Each landing leg of a cargo drone hangs from a bracket under the arm. The bracket needs an upper half that ties it to the arm's round barrel.
- The barrel is 68 mm across. Heights and widths count from its axis.
- Ribs on both sides of the barrel reach 34.5 mm out and up to 10.5 mm up. The 2 mm radii at their roots climb the barrel to 11.8 mm.
- The bracket below has two M6 threads, 38.5 mm either side, which start 12 mm below the axis and are 18 mm deep.
- The screws go in from above, and each needs at least 12 mm of thread.
- In a hard landing with drift the bracket pulls down with 5.9 kN in all.
- Along the barrel there is room for 15 mm either side of the screws.
- Weather: rain, mud, dust. Quantity: 600 a year.

An arch over the barrel, with an ear at each side, carries the pull mostly as tension. It is milled from 6061-T6 bar and anodised.

The strap is 20 mm wide, and 4.5 mm thick over the crown, where a shallow groove runs round it. There each side's 2.95 kN acts on 20 x 4.5 - 5 x 1.5 = 82.5 mm², or 36 MPa. The ears don't touch the bracket, so the screws' preload runs through the strap too: 6 kN each makes 73 MPa. Even the sum of 109 MPa is less than half of the 240 MPa at which 6061-T6 yields. Radii of 8 mm lead the arch into the ears, where the load turns toward the screws.

The ears end 12 mm above the axis, and so clear the ribs by 1.5 mm, and the radii at their roots by 0.2 mm. The screw heads are sunk 6 mm, to seats 24 mm above the axis. From there an M6 x 50 reaches 14 mm into the bracket's threads.

CAD program (CadQuery, mm):

```python
"""Collar strap."""

import math
import cadquery as cq

CLEARANCE = {3: 3.4, 4: 4.5, 5: 5.5, 6: 6.6, 8: 8.4}
SOCKET_R = 34
COLLAR_WIDTH = 20
COLLAR_SCREW_V = 38.5
COLLAR_SPLIT = 12
STRAP_EAR = 30
STRAP_R = 38.5
STRAP_SEAT = 24
STRAP_GROOVE, DISC_D = (5, 1.5, 50), 25  # width, depth, degrees; the disc cutter that runs out of it


def polar(r, degrees):
    return r * math.cos(math.radians(degrees)), r * math.sin(math.radians(degrees))


def blend(body, r, radius):
    """Rounds the hollow corners where ribs leave a barrel of radius r."""
    return (
        body.edges("|X")
        .filter(lambda e: abs(math.hypot(e.Center().y, e.Center().z) - r) < 1e-4)
        .fillet(radius)
    )


COLLAR_HALF = COLLAR_SCREW_V + COLLAR_WIDTH / 2
GROOVE_R = STRAP_R - STRAP_GROOVE[1] + DISC_D / 2  # to the cutter's middle
GROOVE_ENDS = [polar(GROOVE_R, 90 + s * STRAP_GROOVE[2] / 2) for s in (-1, 1)]

strap = (
    cq.Workplane("YZ")
    .circle(STRAP_R)
    .extrude(COLLAR_WIDTH / 2, both=True)
    .union(cq.Workplane("XY").box(COLLAR_WIDTH, 2 * COLLAR_HALF, 2 * STRAP_EAR))
)
strap = blend(strap, STRAP_R, 8)
strap = strap.cut(cq.Workplane("YZ").circle(SOCKET_R).extrude(COLLAR_WIDTH, both=True))
strap = strap.intersect(
    cq.Workplane("XY", origin=(0, 0, COLLAR_SPLIT))
    .slot2D(2 * COLLAR_HALF, COLLAR_WIDTH, 90)
    .extrude(STRAP_R + 1 - COLLAR_SPLIT)
)

groove = (
    cq.Sketch()
    .polygon([(0, 0), GROOVE_ENDS[0], (0, 2 * GROOVE_R), GROOVE_ENDS[1], (0, 0)])
    .circle(STRAP_R - STRAP_GROOVE[1], mode="s")
    .push(GROOVE_ENDS)
    .circle(DISC_D / 2)
    .reset()
    .clean()
)
strap = strap.cut(
    cq.Workplane("YZ").placeSketch(groove).extrude(STRAP_GROOVE[0] / 2, both=True)
)

result = (
    strap.copyWorkplane(cq.Workplane("XY", origin=(0, 0, STRAP_EAR)))
    .pushPoints([(0, s * COLLAR_SCREW_V) for s in (-1, 1)])
    .cboreHole(CLEARANCE[6], 11, STRAP_EAR - STRAP_SEAT, STRAP_EAR)
)
```
